This is the body of a turning gripper. The host bolts to it, and the head's spindle and grip drive sit inside. Stations are in mm behind its front face.

- Front bearing, 32 outside, its 35 flange on the front face; rear bearing at 20 to 27, a 31.5 spring behind it to 29.5. Both enter from the front.
- A 9 wide belt at 12.75, 30.4 across, leaves downward. It must lie clear while the rear bearing passes.
- A 25 diameter swivel slides between 31.2 and 53.5. Its nut's tongue, 5.9 wide, reaches 15.3 from the axis and resists 0.31 N m.
- NEMA 17 motor at 59, centred by a 28 ring.
- Belt case 25 below the axis: M3 at ±9, stations 4 and 23.5; 3 mm dowels at ±16, station 23.5.
- Front plate: M3 on 40 square.
- Lead screw: greased through a port in the far side at 56, shut by an M3 x 3 set screw.
- Host, top and both sides: M5 on 20 x 29 about 15 and 16 x 16.5 about 41.5, 4 mm dowels.
- Thrust 336 N either way; 500 a year.

Two bearings, a motor and a sliding nut must share one axis, so the housing is one block of 6061, and the bearing and ring seats are bored in the same set-up. Milling needs no die at 500 a year.

The front M5 threads, 7 mm deep, stand 14.5 mm off centre, beside the 32 mm seats; the motor screws' access holes pass 7.8 mm below the faces there. The M5 tap drills go 8.6 mm deep and so break into them: the burrs must come out, and a host screw may go in 7 mm at most, or it can block the key. Behind the seats the bore drops to 28 mm, which makes the spring's shoulder and clears the swivel by 1.5 mm all round.

The keyway is 6 mm wide and reaches 15.6 mm from the axis. That is inside the seats' 16 mm radius, so it can be broached right through without cutting them, and the tongue can enter from the front.

A 38 mm groove, 11 mm wide, lets the slack belt lie back. Corner pockets take the motor's screws; a key reaches them through 3.4 mm holes from the front. The ribs left between the pockets are 24.5 mm wide and carry the rear M5 holes.

The part in CadQuery (millimetres):

```python
"""Main housing. Z runs back along the axis from the front face; +Y is up, and +X points to the far side."""

from math import cos, radians, sin, tan
import cadquery as cq

PITCH = {1.6: 0.35, 2: 0.4, 2.5: 0.45, 3: 0.5, 4: 0.7, 5: 0.8}
DRILL_POINT = 140
TAP_RUNOUT = 2  # pitches of drilled hole under a thread
REAM_RUNOUT = 0.6
MOUTH = 0.2
EDGE = 0.3
LEAD_IN = 0.5
HOUSING_W, HOUSING_CORNER, HOUSING_L = 50, 4.5, 59
FLANGE_T = 5.5
FLANGE_Z = HOUSING_L - FLANGE_T
RIB_W, RIB_FILLET = 24.5, 3
SLOPE_Z, SLOPE_ANGLE = 28.3, 35
MOUNT_THREAD, MOUNT_DOWEL, MOUNT_DOWEL_DEPTH = 5, 4, 5
MOUNT_GROUPS = ((15, 20, 29, 7), (41.5, 16, 16.5, 8))  # station, pitch along, pitch across, thread depth
MAIN_BEARING = (20, 32, 7)  # 6804
BEARING_FLANGE_T = 1.5
WAVE_SPRING = (26.5, 31.5, 2.5)  # as fitted behind the rear one, which floats
FRONT_BEARING_Z, SPACER_T, PULLEY_W = -BEARING_FLANGE_T, 2, 10.5
PULLEY_Z = FRONT_BEARING_Z + MAIN_BEARING[2] + SPACER_T
REAR_BEARING_Z = PULLEY_Z + PULLEY_W + SPACER_T
LOCKNUT_Z = REAR_BEARING_Z + MAIN_BEARING[2]
SHOULDER_Z = LOCKNUT_Z + WAVE_SPRING[2]
BELT_Z = PULLEY_Z + PULLEY_W / 2
REAR_BORE = 28
RING_SEAT_D = 31
RING_COLLAR_T = 0.8
WINDOW_W, WINDOW_L, WINDOW_R, WINDOW_DEPTH = 34, 12, 3.2, 23  # belt window; its corners clear the belt as it runs against the guide rim on either side of the spindle's pulley
BELT_ROOM_D, BELT_ROOM_L, BELT_ROOM_LEAD_IN = 38, 11, 1  # the slack belt lies back in it while the rear bearing passes
GUIDE_W, GUIDE_REACH = 6, 15.6  # keyway for the lead nut's tongue
ACCESS_D, ACCESS_DEPTH = 3.4, 37  # a straight key reaches the grip motor's screws from the front
GREASE_Z, GREASE_PLUG, GREASE_THREAD_DEPTH = 56, (3, 3), 4  # port in the far side, over the lead screw
PLATE_SCREW_PITCH, PLATE_THREAD_DEPTH = 40, 6.5
CASE_SCREWS = [(x, z) for x in (-9, 9) for z in (4, 23.5)]
CASE_DOWELS = [(x, 23.5) for x in (-16, 16)]
CASE_THREAD_DEPTH = 6.5
DOWEL = (3, 8)
DOWEL_SLIP = 3.03
DOWEL_DEPTH = DOWEL[1] / 2
GRIP_W, GRIP_CORNER = 42.3, 4.2  # NEMA 17: M3 on a 31 square, pilot 22
GRIP_HOLES = [(x, y) for x in (-15.5, 15.5) for y in (-15.5, 15.5)]
TIE_HOLE = 3.2


def turned(*points):
    """A solid of revolution about Z, from (diameter, z) corners."""
    return cq.Workplane("XZ").polyline([(d / 2, z) for d, z in points]).close().revolve(360, (0, 0), (0, 1))


def drill_tip(d):
    return d / 2 / tan(radians(DRILL_POINT / 2))


def ream_drill(d):
    return round(d - 0.2, 1)


def drilled(d, depth):
    return turned((0, 0), (d, 0), (d, -depth), (0, -depth - drill_tip(d)))


def blind_hole(d, depth, core, core_depth):
    return turned((0, 0), (d + 2 * MOUTH, 0), (d, -MOUTH), (d, -depth), (core, -depth), (core, -core_depth), (0, -core_depth - drill_tip(core)))


def tapped(d, depth):
    """The room of a tapped hole that goes down from z = 0."""
    return blind_hole(d, depth, d - PITCH[d], depth + TAP_RUNOUT * PITCH[d])


def reamed(d, depth):
    return blind_hole(d, depth, ream_drill(d), depth + REAM_RUNOUT)


def side_plane(angle, distance):
    """A side face that looks along angle (0 is +X); its y is the piece's Z."""
    c, s = cos(radians(angle)), sin(radians(angle))
    return cq.Plane(origin=(distance * c, distance * s, 0), xDir=(-s, c, 0), normal=(c, s, 0))


def placed(tool, plane, points):
    """Copies of a hole's room at points of a plane."""
    return cq.Workplane(plane).pushPoints(points).eachpoint(lambda loc: tool.val().moved(loc), True)


def octagon(width, corner, length):
    return cq.Workplane("XY").rect(width, width).extrude(length).edges("|Z").chamfer(corner)


def mount_holes():
    """Across, station and thread depth of the M5 holes of one mounting face; and its dowel holes."""
    threads = [(s * across / 2, z + t * along / 2, depth) for z, along, across, depth in MOUNT_GROUPS for s in (-1, 1) for t in (-1, 1)]
    return threads, [(s * across / 2, z) for z, _, across, _ in MOUNT_GROUPS for s in (-1, 1)]


def corner_pocket():
    """The room for a motor screw and its key, with a sloping front wall."""
    edge, lean = (HOUSING_W - HOUSING_CORNER) / 2, sin(radians(SLOPE_ANGLE)) * cos(radians(45))
    slope = cq.Plane(origin=(edge, edge, SLOPE_Z), xDir=(1, -1, 0), normal=(lean, lean, cos(radians(SLOPE_ANGLE))))
    room = (
        cq.Workplane("XY", origin=(RIB_W / 2, RIB_W / 2, 0))
        .rect(RIB_W, RIB_W, centered=False)
        .extrude(FLANGE_Z)
        .edges("|Z")
        .fillet(RIB_FILLET)
    )
    return room.intersect(cq.Workplane(slope).rect(2 * HOUSING_W, 2 * HOUSING_W).extrude(2 * HOUSING_W))


seat, ring_z = MAIN_BEARING[1], HOUSING_L - RING_COLLAR_T
near, far, lead = BELT_Z - BELT_ROOM_L / 2, BELT_Z + BELT_ROOM_L / 2, BELT_ROOM_LEAD_IN
threads, dowels = mount_holes()
underside = side_plane(270, HOUSING_W / 2)
front = cq.Plane.named("YX")

part = (
    octagon(HOUSING_W, HOUSING_CORNER, FLANGE_Z)
    .union(octagon(GRIP_W, GRIP_CORNER, HOUSING_L))
    .faces("<Z or >Z")
    .edges()
    .chamfer(EDGE)
)
pocket = corner_pocket()
for angle in (0, 90, 180, 270):
    part = part.cut(pocket.rotate((0, 0, 0), (0, 0, 1), angle))

# Bearing seats, swivel room, pilot ring seat, belt room and keyway
part = part.cut(turned((0, 0), (seat + 2 * LEAD_IN, 0), (seat, LEAD_IN), (seat, SHOULDER_Z), (REAR_BORE, SHOULDER_Z), (REAR_BORE, ring_z),
                       (RING_SEAT_D, ring_z), (RING_SEAT_D, HOUSING_L - EDGE), (RING_SEAT_D + 2 * EDGE, HOUSING_L), (0, HOUSING_L)))
part = part.cut(turned((seat, near - lead), (seat + 2 * lead, near), (BELT_ROOM_D, near), (BELT_ROOM_D, far),
                       (seat + 2 * lead, far), (seat, far + lead), (0, far + lead), (0, near - lead)))
part = part.cut(cq.Workplane("XY").box(GUIDE_REACH, GUIDE_W, HOUSING_L, centered=(False, True, False)))
part = part.cut(
    cq.Workplane(underside)
    .center(0, BELT_Z)
    .rect(WINDOW_W, WINDOW_L)
    .extrude(-WINDOW_DEPTH)
    .edges("|Y")
    .fillet(WINDOW_R)
)

# Mounting faces: top, near side, and the far side
for angle in (0, 90, 180):
    side = side_plane(angle, HOUSING_W / 2)
    for across, z, depth in threads:
        part = part.cut(placed(tapped(MOUNT_THREAD, depth), side, [(across, z)]))
    part = part.cut(placed(reamed(MOUNT_DOWEL, MOUNT_DOWEL_DEPTH), side, dowels))

part = part.cut(placed(tapped(3, CASE_THREAD_DEPTH), underside, CASE_SCREWS))
part = part.cut(placed(reamed(DOWEL_SLIP, DOWEL_DEPTH + LEAD_IN), underside, CASE_DOWELS))

plate_screws = [(s * PLATE_SCREW_PITCH / 2, t * PLATE_SCREW_PITCH / 2) for s in (-1, 1) for t in (-1, 1)]
part = part.cut(placed(tapped(3, PLATE_THREAD_DEPTH), front, plate_screws))

# NEMA 17 face
part = part.cut(
    cq.Workplane("XY", origin=(0, 0, FLANGE_Z))
    .pushPoints(GRIP_HOLES)
    .circle(TIE_HOLE / 2)
    .extrude(FLANGE_T)
)
part = part.cut(placed(drilled(ACCESS_D, ACCESS_DEPTH), front, GRIP_HOLES))

grease_port = blind_hole(GREASE_PLUG[0], GREASE_THREAD_DEPTH, GREASE_PLUG[0] - PITCH[GREASE_PLUG[0]], GRIP_W / 2 - GUIDE_REACH)
part = part.cut(placed(grease_port, side_plane(0, GRIP_W / 2), [(0, GREASE_Z)]))

result = part
```
